Two propeller blades of a belly-landing aircraft must fold back when the motor stops, and fly out again when it turns. The yoke carries them on the shaft.

- Propeller diameter 356 mm; each blade measures 154 mm from its pivot to its tip.
- Blade root: 8 mm wide and 10 mm high, on a 3 mm screw square to the shaft. Its square heel reaches 5 mm inboard of the screw and needs a flat stop when the blade is out. From there the blade swings 90° aft.
- Shaft end: an 8 mm stud. The yoke is clamped between the 18 mm face of a cone and a 16 mm washer.
- Pull of each blade: 1,340 N at 11,500 rpm, the motor's unloaded speed at 22.2 V. Torque 1.0 N m.
- Dust and wet grass.
- Yearly need: 2,000, with no die-casting tool.

Half the diameter less the blade's length puts each pivot at 178 - 154 = 24 mm from the axis. The yoke is then a short bar with a fork at each end, which I mill from 6061-T6. Outline, both pivot holes and the forks come out of one set-up, so the two pivots match; the hub hole takes a second. The forks are cut by a disc cutter with its axis along the pivot holes, fed through in the shaft's direction. It leaves the slots' inner corners square, as the blade's heel needs them; an end mill along the shaft would leave them round, and the heel would jam. The disc must reach more than 10.1 mm beyond its neck.

The bar is 10 mm thick, like the blade roots, and 15 mm wide. Slots of 8.2 mm take the 8 mm roots and leave cheeks of 3.4 mm. Beside the 3.1 mm pivot holes the two cheeks have 2 x 3.4 x 6.9 = 47 mm², so 1,340 N gives 29 MPa, far below yield.

Each slot ends in a flat 5.1 mm inboard of the pivot. The blade's heel meets it when the blade stands out, and turns away from it as the blade folds. The bar's ends are rounded about the pivots. The hub hole is 8.1 mm, and the clamped faces carry the torque.

The model, in FreeCAD:

```python
"""Yoke."""

import FreeCAD as App
import Part
from FreeCAD import Vector

YOKE_THICK, YOKE_WIDE, PIVOT_R, BLADE_ROOT, BLADE_PLAY = 10, 15, 24, 8, 0.1  # blade root 8 wide on a 3 mm pin
PIVOT_BORE = 3.1
HUB_BORE = 8.1
YOKE_CROTCH = PIVOT_R - YOKE_THICK / 2 - BLADE_PLAY

r = YOKE_THICK / 2
y = -YOKE_WIDE / 2
a = Vector(-PIVOT_R, y, -r)
b = Vector(PIVOT_R, y, -r)
c = Vector(PIVOT_R, y, r)
d = Vector(-PIVOT_R, y, r)
outline = Part.Wire([
    Part.LineSegment(a, b).toShape(),
    Part.Arc(b, Vector(PIVOT_R + r, y, 0), c).toShape(),
    Part.LineSegment(c, d).toShape(),
    Part.Arc(d, Vector(-PIVOT_R - r, y, 0), a).toShape(),
])
yoke = Part.Face(outline).extrude(Vector(0, YOKE_WIDE, 0))

slot_wide = BLADE_ROOT + 2 * BLADE_PLAY
for x in (-PIVOT_R, PIVOT_R):
    yoke = yoke.cut(Part.makeCylinder(PIVOT_BORE / 2, YOKE_WIDE + 2, Vector(x, y - 1, 0), Vector(0, 1, 0)))
for x in (-YOKE_CROTCH - 2 * YOKE_THICK, YOKE_CROTCH):
    yoke = yoke.cut(Part.makeBox(2 * YOKE_THICK, slot_wide, 2 * YOKE_THICK, Vector(x, -slot_wide / 2, -YOKE_THICK)))
yoke = yoke.cut(Part.makeCylinder(HUB_BORE / 2, 2 * YOKE_THICK, Vector(0, 0, -YOKE_THICK)))

result = yoke
Part.show(result)
```
